On top of a robot's elbow is a hatch through which a technician reaches cable ties and plugs. It needs a lid.

All sizes are from the elbow axis, X forward along the forearm, Y to the sides:
- hatch opening X −18 to 100, Y −19 to 19, corner radius 10 mm;
- six M4 threads, at X −26, 42 and 108, each at Y ±24.5;
- flat machined top over Y ±45 and forward to X 129; behind it the casting slopes away, from X −35 in the middle and, through its draft, from X −32.7 at Y ±45;
- a 1 mm rubber gasket under the lid, squeezed to 0.8 mm;
- coolant splash and chips from above, and a 100 N push by hand in the middle;
- 1,500 a year.

Nothing here asks for depth, so the lid is a flat plate, laser cut from 1.52 mm S235. It is tumbled to take off the burr and painted against coolant.

The outline runs from X −32 to 116 and to Y ±30, with 8 mm corners. That stays on the flat top, 3 mm short of the slope in the middle and 1.9 mm near the corners, and overlaps the hatch by 11 mm at the sides and by 14 and 16 mm at the ends. The gasket has a wide land, and the screws lie wholly outside the opening.

Six 4.5 mm holes leave 3.25 mm of steel to the long edges.

For the push, take a strip 38 mm wide across the 38 mm opening: 100 × 38 / 4 = 950 N mm, over 38 × 1.52² / 6 = 14.6 mm³, gives 65 MPa. S235 yields at 235, so the lid needs no rib or fold.

CAD program (FreeCAD, mm):

```python
"""Elbow plate. X and Y are from the elbow axis, Z from the lid's underside."""

import FreeCAD as App
import Part
from FreeCAD import Vector

THIN = 1.52
CLEAR = {3: 3.4, 4: 4.5, 5: 5.5, 6: 6.6, 8: 9}


def grid(us, vs):
    return [(u, v) for u in us for v in vs]


def both(value):
    return -value, value


ELBOW_PLATE = (-32, 116, -30, 30, 8)
ELBOW_PLATE_SCREWS = grid((-26, 42, 108), both(24.5))


def oblong(u0, u1, v0, v1, r):
    box = Part.makeBox(u1 - u0, v1 - v0, THIN, Vector(u0, v0, 0))
    corners = [e for e in box.Edges if e.BoundBox.ZLength > THIN / 2]
    return box.makeFillet(r, corners)


plate = oblong(*ELBOW_PLATE)
for x, y in ELBOW_PLATE_SCREWS:
    plate = plate.cut(Part.makeCylinder(CLEAR[4] / 2, THIN + 2, Vector(x, y, -1)))

result = plate
Part.show(result)
```
